This part joins a customer's welding fixture to the motor-driven spindle of a positioner. Welding current in the fixture must not reach the spindle. All circles share one axis; angles are from one mark.

- Fixture side: eight M12 on 174 mm, the first at 22.5°; a 10 mm dowel on 174 at 45°; a recess for a 100 mm pilot, 5 deep; six M8 on 72, the first at 0°.
- Spindle side: a 2 mm insulating disc, then the spindle with a 45 mm bore. Twelve M8 screws on 139, the first at 0°, in insulating bushes (shank 10, collar 18 x 2) with 16 mm washers. Two ceramic dowels, 10 mm, on 84 at 90° and 270°, stand 10 mm out of the disc.
- The fixture's seat lies 21 mm in front of the disc.
- A shaft seal for 200 mm is slipped over the part from the front, to run on the spindle's 200 mm rim behind the disc.
- Load: 1,480 N m at peak and 2.5 kN across the axis. 120 a year.

Any fixture screw that came through the back could touch the spindle and pass current. So every hole for the fixture is blind. Within the 21 mm thickness the M12 threads are 12 deep, one diameter, and their drill points end almost 3 mm short of the back. The M8 holes and the dowel holes stop short too.

It is turned from C45, which holds short threads well, with recess and outside cut true to each other. The outside is 200 mm, the most the seal allows. Its edge is bevelled by only 0.8 mm, down to 198.4, while the lip of a 200 mm seal needs a lead-in that starts at about 193: pushed on bare, it would catch and could tear. So the seal goes on over a smooth, thin tapered sleeve that starts at 193 or less, covers the edge and reaches back past the insulating disc onto the spindle's rim; once the seal is seated, the sleeve is drawn off to the front. A longer bevel wouldn't replace it: the part's back edge is bevelled too, and without the sleeve the lip would drop in there and catch on the disc. The centre bore is 45, like the spindle's.

The twelve spindle screws go in from the front. Their counterbores are 20 wide and 14 deep: collar, washer and head take 11.6, so nothing meets the fixture. The holes below are 10.5 for the bushes, with 7 mm of steel under each collar. About 4 mm of steel remains between a counterbore and the nearest M12.

The part in build123d (millimetres):

```python
"""Drive flange. Its holes for the fixture are blind, so that no screw reaches the spindle.

z runs along the axis towards the fixture: the front of the insulating disc lies at z = 4, the fixture's seat at z = 25.
"""

import math
from types import SimpleNamespace as Sizes
from build123d import *

def sin(degrees):
    return math.sin(math.radians(degrees))


def cos(degrees):
    return math.cos(math.radians(degrees))


def tan(degrees):
    return math.tan(math.radians(degrees))


def at_angles(d, angles):
    return [(d / 2 * cos(a), d / 2 * sin(a)) for a in angles]


def bolt_circle(d, count, start=0):
    return at_angles(d, [start + 360 * k / count for k in range(count)])


PITCH = {4: 0.7, 5: 0.8, 6: 1, 8: 1.25, 10: 1.5, 12: 1.75, 16: 2, 20: 2.5}
DRILL_POINT = 140
LEAD_IN, TOOL_NOSE = 0.8, 0.4
INSULATOR_T = 2
INSULATED = {8: Sizes(shank=10, collar=18, hole=10.5, sink=20), 12: Sizes(shank=15, collar=26, hole=15.5, sink=28)}
SPINDLE = Sizes(bore=115, od=240, width=28, pitch=178, roller=11.2, inner=139, outer=217, screw=8, head=14, sink=8.6, count=12, start=0)
FLANGE_D = 200  # the shaft seal goes on over a tapered sleeve that covers both edges
FLANGE_Z = 25
SPINDLE_FACE = 2  # the drive flange is insulated from the spindle
DRIVE_BACK = SPINDLE_FACE + INSULATOR_T
FLANGE_PILOT, FLANGE_PILOT_DEPTH, SPINDLE_BORE = 100, 5, 45
FLANGE_HOLES, FLANGE_DOWEL, CENTRE_HOLES = bolt_circle(174, 8, 22.5), at_angles(174, [45]), bolt_circle(72, 6)
FLANGE_SINK, FLANGE_HOLE_DEPTH, CENTRE_HOLE_DEPTH, SPINDLE_SCREWS = 14, 12, 10, bolt_circle(SPINDLE.inner, SPINDLE.count)
DRIVE_DOWELS, DRIVE_DOWEL_DEPTH = bolt_circle(84, 2, 90), 12
DRIVE_STEPS = [(FLANGE_D, DRIVE_BACK, FLANGE_Z)]
DRIVE_BORES = [(SPINDLE_BORE, DRIVE_BACK, FLANGE_Z - FLANGE_PILOT_DEPTH), (FLANGE_PILOT, FLANGE_Z - FLANGE_PILOT_DEPTH, FLANGE_Z)]


def stepped(steps, inside=False, edge=LEAD_IN, ends=(True, True)):
    """(radius, z) along steps (diameter, from, to), with a lead-in on each edge that stands out."""
    way, points = (-1 if inside else 1), []
    for k, (d, z0, z1) in enumerate(steps):
        for z, other, inward, end in ((z0, k - 1, 1, ends[0]), (z1, k + 1, -1, ends[1])):
            rise = way * (d - steps[other][0]) / 2 if 0 <= other < len(steps) else 2 * edge * end
            c = edge if rise > edge + TOOL_NOSE else rise
            corner = [(d / 2 - way * c, z), (d / 2, z + inward * c)] if c > 0 else [(d / 2, z)]
            points += [p for p in corner[::inward] if not points or math.dist(p, points[-1]) > 1e-6]
    return points


def half_section(points):
    with BuildSketch(Plane.XZ) as section:
        with BuildLine():
            Polyline(*points, close=True)
        make_face()
    return section.sketch


def turned(steps, bores=None, edge=LEAD_IN):
    """The half section of a turned piece; bores that stop short of its top are blind."""
    low, high = steps[0][1], steps[-1][2]
    if not bores:
        return half_section([(0, low), *stepped(steps, edge=edge), (0, high)])
    blind = bores[-1][2] < high
    inside = stepped(bores, True, edge, (True, not blind)) + ([(0, bores[-1][2]), (0, high)] if blind else [])
    return half_section(stepped(steps, edge=edge) + inside[::-1])


def drilled(d, depth):
    """The depth of the tapping drill under a thread of that depth."""
    return depth + 2.5 * PITCH[d]


def point_h(d):
    return d / 2 / tan(DRILL_POINT / 2)


class Cut(BasePartObject):
    """A round cut that goes down from the workplane along (radius, depth) points."""

    def __init__(self, *points):
        outline = Wire.make_polygon([(0, 0, 0), *((r, 0, -depth) for r, depth in points)])
        super().__init__(Solid.revolve(Face(outline), 360, Axis.Z), mode=Mode.SUBTRACT)


class TappedHole(Cut):
    def __init__(self, d, depth):
        core, full = d - PITCH[d], drilled(d, depth)
        super().__init__((d / 2, 0), (d / 2, depth), (core / 2, depth), (core / 2, full), (0, full + point_h(core)))


class DowelHole(Cut):
    def __init__(self, d, depth):
        super().__init__((d / 2 + 0.5, 0), (d / 2, 0.5), (d / 2, depth), (0, depth + point_h(d)))


class InsulatedHole(Cut):
    def __init__(self, d, sink, depth):
        b = INSULATED[d]
        super().__init__((b.sink / 2, 0), (b.sink / 2, sink), (b.hole / 2, sink), (b.hole / 2, depth), (0, depth))


def from_above(points, z):
    return [Pos(x, y, z) for x, y in points]


def from_below(points, z):
    return [Pos(x, y, z) * Rot(180, 0, 0) for x, y in points]


with BuildPart() as flange:
    revolve(turned(DRIVE_STEPS, DRIVE_BORES), Axis.Z)
    with Locations(*from_above(SPINDLE_SCREWS, FLANGE_Z)):
        InsulatedHole(SPINDLE.screw, FLANGE_SINK, FLANGE_Z - DRIVE_BACK)
    with Locations(*from_above(FLANGE_HOLES, FLANGE_Z)):
        TappedHole(12, FLANGE_HOLE_DEPTH)
    with Locations(*from_above(FLANGE_DOWEL, FLANGE_Z)):
        DowelHole(10, FLANGE_HOLE_DEPTH)
    with Locations(*from_above(CENTRE_HOLES, FLANGE_Z - FLANGE_PILOT_DEPTH)):
        TappedHole(8, CENTRE_HOLE_DEPTH)
    with Locations(*from_below(DRIVE_DOWELS, DRIVE_BACK)):
        DowelHole(10, DRIVE_DOWEL_DEPTH)

result = flange.part
```
